Design the end that carries all the fittings of a small carbonator. The tank is a level stainless tube, 98.4 mm inside and 362 mm long between its ends. Its relief valve opens at 12 bar.

Six fittings screw in from the front, each with an M12 × 1.5 thread 13.5 mm long, a 1.5 mm seal of 19 mm diameter under its head, and a 17 mm hexagon. Measured from the tank's axis, x to the right:
- two level probes, which should start the pump at about 1.0 litre and stop it at 1.7
- a relief valve and a gas inlet, both above the water
- a water inlet above the water, at x = 25, over its hose
- a soda outlet near the bottom, at x = -12, over its hose

Carbonated water is acid, and people drink it. We make 2,000 tanks a year.

Thread length decides the thickness. The fittings bring 13.5 mm, of which the seal takes 1.5, so a 12 mm disc uses the rest: eight turns. Pressure alone asks for less, since 12 bar gives about 1.24 × 1.2 × (49/12)² = 25 MPa before the holes are counted.

The disc is stainless 304, laser cut to 98.0 mm so that it slips into the tube for welding, then drilled and tapped. It is passivated after welding, because soda touches it.

The probes sit 10 mm above and below the axis. A 10 mm band holds about 98 × 10 × 362 = 0.35 litre, so the levels are 1.0 and 1.7 litres in a 2.75 litre tank. The relief valve, gas and water ports lie 25 to 35 mm above the axis, and the soda port 34 mm below. No two ports are closer than 25 mm, which leaves room between the hexagons for a socket's thin wall.

The part in CadQuery (millimetres):

```python
"""Tank front end."""

import cadquery as cq

WATER_OUT = 305
SODA_IN = 268
TANK_D = 101.6
TANK_WALL = 1.6
TANK_THREAD = 12
TANK_END = 12
TANK_X = 280
TANK_IN, TANK_OUT = (WATER_OUT - TANK_X, 25), (SODA_IN - TANK_X, -34)  # water jets in above the upper level, soda leaves at the bottom
TANK_PORTS = [(0, 10), (-27, -10), (0, 35), (-25, 25), TANK_IN, TANK_OUT]  # first the probes, relief valve and gas

result = (
    cq.Workplane("XZ")
    .circle((TANK_D - 2 * TANK_WALL - 0.4) / 2)
    .extrude(-TANK_END)
    .pushPoints(TANK_PORTS)
    .hole(TANK_THREAD, TANK_END)
)
```
